The free-running track wheels of a classroom robot have open sides, with screws and a bearing in view. Each side needs a cover. Distances are from the wheel's middle plane, outward.

- Recess: 43.2 across, seat at 16.4, rim at 18.
- Behind it the wheel is a cone, from radius 20 at 16.4 down to radius 9 at 8.
- Three round holes of 1.9, on radius 12 and 120 degrees apart, run from the cone's surface in to 7.5.
- On the axis, an axle screw with a 7 mm head, ending at 11.7, goes in after the cover. On the wheel's other side a 6.6 mm sleeve passes instead. Neither turns with the wheel.
- The cover turns with the wheel and bears only knocks and handling.
- It is fitted by hand press and should need no glue.
- 16,000 a year: half in blue-grey, half in black. No side action in the tool.

I follow the wheel's cone with a thin dished disc, 42 mm across and 1.2 mm thick. It seats at 16.4 and its edge ends at 17.6, below the rim, where knocks don't reach it. The 0.6 mm gap round the edge leaves room for the gate's stub, so the stub needs no trimming flush.

Since the edge is loose, the pegs centre the disc. Each has a 1.7 mm core, free in its 1.9 mm hole, and cross ribs that measure 2.0 and are crushed as it goes in. That holds the cover without glue and tolerates scatter in both mouldings. The pegs end at 7.7 and, behind their tapered tips, grip over about 2.2 mm.

The central hole is 8.4 mm, which leaves 0.7 round the screw's head and 0.9 round the sleeve, so one shape serves both sides.

ABS is moulded in a two-plate tool, with the pegs in line of draw. Six small bosses and a collar round the hole are decoration.

CAD program (CadQuery, mm):

```python
"""Idler face."""

import cadquery as cq

LEAD_IN = 0.4
FACE_R, FACE_T, FACE_SEAT, FACE_EDGE = 21, 1.2, 16.4, 0.2
PEGS, PEG_R, PEG_Z, PEG_D = 3, 12, (7.7, 12.5), 2  # pegs on the face, measured over their ribs
PEG_CORE_D, PEG_RIB_T = 1.7, 0.5
CAP_R, CAP_Z, CAP_STEP, CAP_HOLE_D = 8.7, 12, 0.5, 8.4
CAP_BOLTS, CAP_BOLT_R, CAP_BOLT_D, CAP_BOLT_H = 6, 6.7, 1.5, 0.8
COLLAR_D, COLLAR_H = 10.2, 0.5

top, cap_back = FACE_SEAT + FACE_T, CAP_Z - CAP_STEP - FACE_T
peg_h = PEG_Z[1] - PEG_Z[0]
peg_envelope = cq.Workplane("XY").circle(PEG_D / 2).extrude(peg_h).faces("<Z").chamfer(LEAD_IN)
peg = (
    cq.Workplane("XY")
    .circle(PEG_CORE_D / 2)
    .extrude(peg_h)
    .union(cq.Workplane("XY").rect(PEG_D, PEG_RIB_T).extrude(peg_h))
    .union(cq.Workplane("XY").rect(PEG_RIB_T, PEG_D).extrude(peg_h))
    .intersect(peg_envelope)
)

face = (
    cq.Workplane("XZ")
    .polyline([
        (CAP_HOLE_D / 2, cap_back), (CAP_R + 0.7, cap_back),
        (FACE_R - 1.3, FACE_SEAT), (FACE_R - FACE_EDGE, FACE_SEAT),
        (FACE_R, FACE_SEAT + FACE_EDGE), (FACE_R, top),
        (FACE_R - 1.5, top), (CAP_R + 0.4, CAP_Z - CAP_STEP),
        (CAP_R, CAP_Z - CAP_STEP), (CAP_R, CAP_Z),
        (COLLAR_D / 2, CAP_Z), (COLLAR_D / 2, CAP_Z + COLLAR_H),
        (CAP_HOLE_D / 2, CAP_Z + COLLAR_H),
    ])
    .close()
    .revolve(360, (0, 0, 0), (0, 1, 0))
)
bolts = (
    cq.Workplane("XY", origin=(0, 0, CAP_Z))
    .polarArray(CAP_BOLT_R, 0, 360, CAP_BOLTS)
    .circle(CAP_BOLT_D / 2)
    .extrude(CAP_BOLT_H)
)
pegs = (
    cq.Workplane("XY", origin=(0, 0, PEG_Z[0]))
    .polarArray(PEG_R, 0, 360, PEGS)
    .eachpoint(lambda loc: peg.val().moved(loc), useLocalCoordinates=True)
)

result = face.union(bolts).union(pegs)
```
